- Seals a flat metal cover on the side of a robot's upper arm, over the cable way.
- Datum: the middle of the cover, which is 70 × 236 mm with 18 mm corners and 3 mm thick.
- The casting's opening beneath is 48 × 214 mm.
- Six M4 screws pass through: 29.5 mm to either side, at mid-height and 101 mm above and below.
- The gap between cover and casting should settle at 1 mm.
- Oil and coolant mist, dust, wiping; 0 to 40 °C outside, warmer on the arm. It must survive being opened for repairs.
- Two per arm, 1,000 a year.

Oil mist points to nitrile. A flat ring is cut from sheet on a steel-rule die, which is cheap and quick to replace.

The sheet is 1.2 mm thick. Squeezed to 1 mm it gives up 17%, enough to fill the milled face.

The outline is 68 × 234 mm, 1 mm inside the cover all round, so the squeezed edge stays hidden and a wiping cloth does not catch it. The inside follows the opening at 48 × 214 mm, and no flap hangs into the cable way. That makes a rim 10 mm wide.

The screw holes are 4.5 mm. They leave 2.25 mm of rubber on the outside and 3.25 on the inside, so the ring stays whole when it is peeled off.

The model, in CadQuery:

```python
"""Arm gasket."""

import cadquery as cq

GASKET_SHEET = 1.2
SIDES = (1, -1)  # left, right
CLEAR = {3: 3.4, 4: 4.5, 5: 5.5, 6: 6.6, 8: 9, 10: 11}


def grid(across, high, at=(0, 0)):
    return [(at[0] + a * across / 2, at[1] + b * high / 2) for a in SIDES for b in SIDES]


ARM_COVER = (70, 236, 18)
ARM_COVER_RIM = 11
ARM_COVER_SCREWS = [*grid(59, 202), *grid(59, 0)[::2]]


def slab(across, high, r, inset, thick):
    return (
        cq.Workplane("XY")
        .rect(across - 2 * inset, high - 2 * inset)
        .extrude(thick)
        .edges("|Z")
        .fillet(r - inset)
    )


thick = GASKET_SHEET
opening = slab(*ARM_COVER, ARM_COVER_RIM, thick)
screw_holes = (
    cq.Workplane("XY")
    .pushPoints(ARM_COVER_SCREWS)
    .circle(CLEAR[4] / 2)
    .extrude(thick)
)

result = slab(*ARM_COVER, 1, thick).cut(opening).cut(screw_holes)
```
